A foot cradle swings on one upright bearing, pressed into a bar 60 mm wide, and a cover is needed that holds the bearing's 47 mm outer ring down and carries a 6 x 2 mm magnet on the axis. From the bar's top face, the ring lies 2 mm down, the shaft's 32 mm nut rises to 4 mm, and an angle sensor on the axis rises to 6 mm and wants the magnet about 1 mm above it. The weight of leg and cradle, 200 N, passes from the bar through this piece into the ring; moving parts above dip to 13 mm over the axis and to 8.9 mm at points 29 mm ahead of it and 32 mm to either side, and 200 are needed a year.

Height is scarce, so the cap has two levels. The middle must house nut, sensor and magnet: a pocket 39 mm wide ends up to 7.2 mm above the bar, the magnet sits in a recess above that, 1.1 to 1.2 mm from the sensor, and 2 mm of roof close it. That makes a crown 45 mm across that rises to 11.2 mm at most, 1.8 mm below the parts that pass over it.

Towards the corners the room shrinks to 8.9 mm, so the rim is only 7 mm thick. Its four M5 screws are countersunk, and nothing stands above it.

Underneath, a spigot 46.8 mm in diameter and 2.2 mm long clamps the outer ring. A spigot of 2 mm would not surely do so: the rim would land on the bar at the same 2 mm, and a bearing ring may be up to 0.12 mm narrow, which would leave that much gap under the spigot. At 2.2 mm the spigot lands first and the rim stands about 0.1 to 0.2 mm off the bar; the room above allows that. The screws then get only 2 N m, to spare the overhanging rim. The pocket keeps it clear of the inner ring and the nut. The 200 N is shared by four screws, at 50 N each.

I mill it from 6061, in two set-ups. The metal is not magnetic, so it leaves the magnet's field alone, as a steel cap would not.

CAD program (FreeCAD, mm):

```python
"""Yaw cap."""

import FreeCAD as App
import Part
from FreeCAD import Vector

Z = Vector(0, 0, 1)
SIDES = (-1, 1)
CORNERS = [(a, b) for a in SIDES for b in SIDES]
PLAY = 0.1
YAW_BEARING, YAW_WINDOW_D = (20, 47, 20.6), 36  # 3204, two rows in angular contact
YAW_CAP, YAW_CAP_T, YAW_CAP_SPIGOT, YAW_CAP_POCKET, YAW_CAP_SCREWS = (58, 72), 11, 2.2, 7, (42, 56)  # clamps the outer ring, 2 mm down: the spigot lands before the rim
YAW_CAP_RIM_T, YAW_CAP_CROWN_D = 7, 45  # the rim lies low, under the edge of the rolled and pitched tray
MAGNET = (6, 2)


def drilled(at, way, d, depth, mouth=0):
    hole = Part.makeCylinder(d / 2, depth, at, way)
    if mouth:
        hole = hole.fuse(Part.makeCone(mouth / 2, d / 4, mouth / 2 - d / 4, at, way))
    return hole


def pattern(pitches):
    return [(a * pitches[0] / 2, b * pitches[1] / 2) for a, b in CORNERS]


YAW_CAP_SPIGOT_D = YAW_BEARING[1] - 2 * PLAY
YAW_CAP_HOLES = [drilled(Vector(x, y, YAW_CAP_RIM_T), -Z, 5.5, YAW_CAP_RIM_T, mouth=11.2) for x, y in pattern(YAW_CAP_SCREWS)]
YAW_CAP_POCKETS = [
    drilled(Vector(0, 0, -YAW_CAP_SPIGOT), Z, YAW_WINDOW_D + 3, YAW_CAP_SPIGOT + YAW_CAP_POCKET),
    drilled(Vector(0, 0, YAW_CAP_POCKET), Z, MAGNET[0] + PLAY, MAGNET[1]),
]

rim = Part.makeBox(YAW_CAP[0], YAW_CAP[1], YAW_CAP_RIM_T, Vector(-YAW_CAP[0] / 2, -YAW_CAP[1] / 2, 0))
rim = rim.makeFillet(8, [e for e in rim.Edges if abs(e.CenterOfMass.z - YAW_CAP_RIM_T / 2) < 1e-6])
crown = Part.makeCylinder(YAW_CAP_CROWN_D / 2, YAW_CAP_T)
spigot = Part.makeCylinder(YAW_CAP_SPIGOT_D / 2, YAW_CAP_SPIGOT, Vector(0, 0, -YAW_CAP_SPIGOT))

cap = rim.fuse(crown).fuse(spigot).removeSplitter()
for hole in YAW_CAP_POCKETS + YAW_CAP_HOLES:
    cap = cap.cut(hole)

result = cap
Part.show(result)
```
